Design the cross member that carries a storage lane's two rails above the floor, 150 a year, for a store at -25 °C. Measured from the lane's centre line and the floor, the rails' flat feet lie with their undersides at 152 mm and reach from 405 to 505 mm on both sides; props under the pallet seats stand from 513 to 590 mm. A stored pallet with the shuttle under it puts up to 6 kN on each side, through the props' line 30 mm from the member's back face. A trailing cable crosses it as well, on a plastic slide 200 mm long and 40 mm wide, centred 45 mm to one side of the lane's centre and held from above by two M4 screws 180 mm apart.

The member needs a flat top to weld rails to, a flat foot on the floor and a given height between them. A channel folded from one sheet gives all three: 152 mm high, 60 mm flanges, 1,200 mm long, so that it reaches just past the props.

The load stands in the flange's middle, 27.5 mm from the web's middle. Foot and prop spread it over about 185 mm, so a 5 mm flange bends at 6,000 × 27.5 / (185 × 5²/6) = 214 MPa. S235 yields at 235, and the plate beside the load helps; it folds easily, with an inside radius of 5 mm.

Two M4 threads in the top flange take the cable slide. In 5 mm of steel they have seven turns, enough for a part that only guides a cable, so no nuts are needed underneath. The blank is laser-cut, which needs no tool at this volume, and the bearer is painted once the lane is welded.

CAD program (CadQuery, mm):

```python
"""Lane bearer."""

import cadquery as cq

PLATE = 8
LANE_SHEET = 5
RAIL_H = 160
BEARER_FLANGE = 60
BEARER_L = 1200
SKATE_X = 45
SKATE_SCREW = 90

top = RAIL_H - PLATE

channel = (
    cq.Workplane("XY")
    .box(BEARER_L, BEARER_FLANGE, top, centered=(True, False, False))
    .edges("|X and <Y")
    .fillet(2 * LANE_SHEET)
)
inside = (
    cq.Workplane("XY", origin=(0, LANE_SHEET, LANE_SHEET))
    .box(BEARER_L, BEARER_FLANGE - LANE_SHEET, top - 2 * LANE_SHEET, centered=(True, False, False))
    .edges("|X and <Y")
    .fillet(LANE_SHEET)
)
skate_screws = (
    cq.Workplane("XY", origin=(SKATE_X, BEARER_FLANGE / 2, top))
    .rarray(2 * SKATE_SCREW, 1, 2, 1)
    .circle(4 / 2)
    .extrude(-LANE_SHEET)
)

result = channel.cut(inside).cut(skate_screws)
```
